When a robot's lower arm leans back past its limit, a buffer on the frame has to catch it before iron meets iron.

What surrounds it:
- a flat seat on the frame, 94 mm high, which stands out 26 mm from the inside of a cheek, with two M6 threads 66 mm apart along its height, 14 mm from the cheek and 12 mm from the seat's free edge;
- the arm's flat lug, which comes square onto the buffer and should first touch it 25 mm from the seat; it swings about the shoulder's axis, 205 mm below the buffer's middle, measured along the seat;
- button-head screws, M6, on flanged steel sleeves: 8 mm shank, 4 mm long, with a collar 13 × 1 mm. Heads are 3.3 mm high.

It should take about 200 J within half its height, without the lug striking a screw. It meets grease, oil and wash water. One per robot, 600 a year.

Rubber stores the blow and springs back, and nitrile stands the grease. Moulding gives the sunk screw pockets in one shot.

The seat leaves room for 90 × 24 mm, 2 mm clear of the cheek, and first contact sets the height at 25 mm. Taking 200 J in 12.5 mm means a mean force of 16 kN on roughly 1,700 mm², over 9 MPa, so I choose a hard grade of 90 Shore A. Whether it really takes 200 J has to be tried on a press, with a wall 2 mm from one long side, since the rubber will bulge against the cheek.

The screws clamp steel sleeves rather than rubber, so they stay tight. The sleeves' collars bear on a floor 4 mm thick, which puts the top of the heads 8.3 mm above the seat. Squeezed to half, the pad is still 12.5 mm high at its middle. By then the lug has turned about 3.5° and stands 2 mm closer to the seat at the upper screw, so it clears that head by about 2 mm. The holes are slightly under 8 mm and grip the sleeves. Sides have 2° of draft for the mould.

CAD program (build123d, mm):

```python
"""Back stop pad."""

import functools
import math
from build123d import *

UP = (Align.CENTER, Align.CENTER, Align.MIN)
DRAFT = 1.5
STOP_PAD, BACK_PAD_WIDTH, STOP_PAD_SCREWS = (90, 44, 25), 24, 66


def bends(points):
    """The circles that round the inner corners (x, y, radius) of a chain; a hollow has a negative radius."""
    circles = []
    for a, b, c in zip(points, points[1:], points[2:]):
        corner = Vector(*b[:2])
        back, on = (Vector(*a[:2]) - corner).normalized(), (Vector(*c[:2]) - corner).normalized()
        centre = corner + (back + on).normalized() * b[2] / math.sin(math.radians(back.get_angle(on)) / 2)
        circles.append((centre.X, centre.Y, math.copysign(b[2], on.cross(back).Z)))
    return circles


def rounded(corners):
    """The circles of a closed polygon with rounded corners, counter-clockwise."""
    area = sum(a[0] * b[1] - a[1] * b[0] for a, b in zip(corners, corners[1:] + corners[:1]))
    corners = corners if area > 0 else corners[::-1]
    return bends([corners[-1], *corners, corners[0]])


def oblong(x0, x1, y0, y1, r):
    return rounded([(x0, y0, r), (x1, y0, r), (x1, y1, r), (x0, y1, r)])


def belt(circles, inset=0):
    """A sketch whose outline runs counter-clockwise round circles (x, y, radius), tangent to each."""
    circles = [(Vector(x, y), r - inset) for x, y, r in circles]
    with BuildSketch() as sketch:
        if len(circles) == 1:
            with Locations(circles[0][0]):
                Circle(circles[0][1])
        else:
            spans = []
            for (a, ra), (b, rb) in zip(circles, circles[1:] + circles[:1]):
                out = (b - a).normalized().rotate(Axis.Z, -math.degrees(math.acos((ra - rb) / (b - a).length)))
                spans.append((a + out * ra, b + out * rb))
            with BuildLine():
                for (start, end), (following, _) in zip(spans, spans[1:] + spans[:1]):
                    Line(start, end)
                    TangentArc(end, following, tangent=end - start)
            make_face()
    face = sketch.sketch.face()
    return face if face.normal_at().Z > 0 else -face


def pad(circles, height, edge=0, plane=Plane.XY, draft=DRAFT, inset=0):
    """A drafted body that stands on a plane, with its top edge rounded."""
    with BuildPart() as body:
        loft([belt(circles, inset), Pos(0, 0, height) * belt(circles, inset + height * math.tan(math.radians(draft)))], ruled=True)
        if edge:
            fillet(body.faces().sort_by(Axis.Z)[-1].edges(), edge)
    return body.part.moved(plane.location)


STOP_PAD_SEAT, PAD_SLEEVE = 4, (8, 13, 1)  # the screws bear on steel sleeves: shank, collar, its height


@functools.cache
def stop_pad_of(width):
    """Nitrile rubber of 90 Shore A."""
    with BuildPart() as stop:
        add(pad(oblong(-STOP_PAD[0] / 2, STOP_PAD[0] / 2, -width / 2, width / 2, 6), STOP_PAD[2], 2, draft=2))
        with Locations(*[(s * STOP_PAD_SCREWS / 2, 0, STOP_PAD_SEAT) for s in (-1, 1)]):
            Hole(0.96 * PAD_SLEEVE[0] / 2)
            Cone(6.8, 7.2, STOP_PAD[2] - STOP_PAD_SEAT, align=UP, mode=Mode.SUBTRACT)
    return stop.part


result = stop_pad_of(BACK_PAD_WIDTH)
```
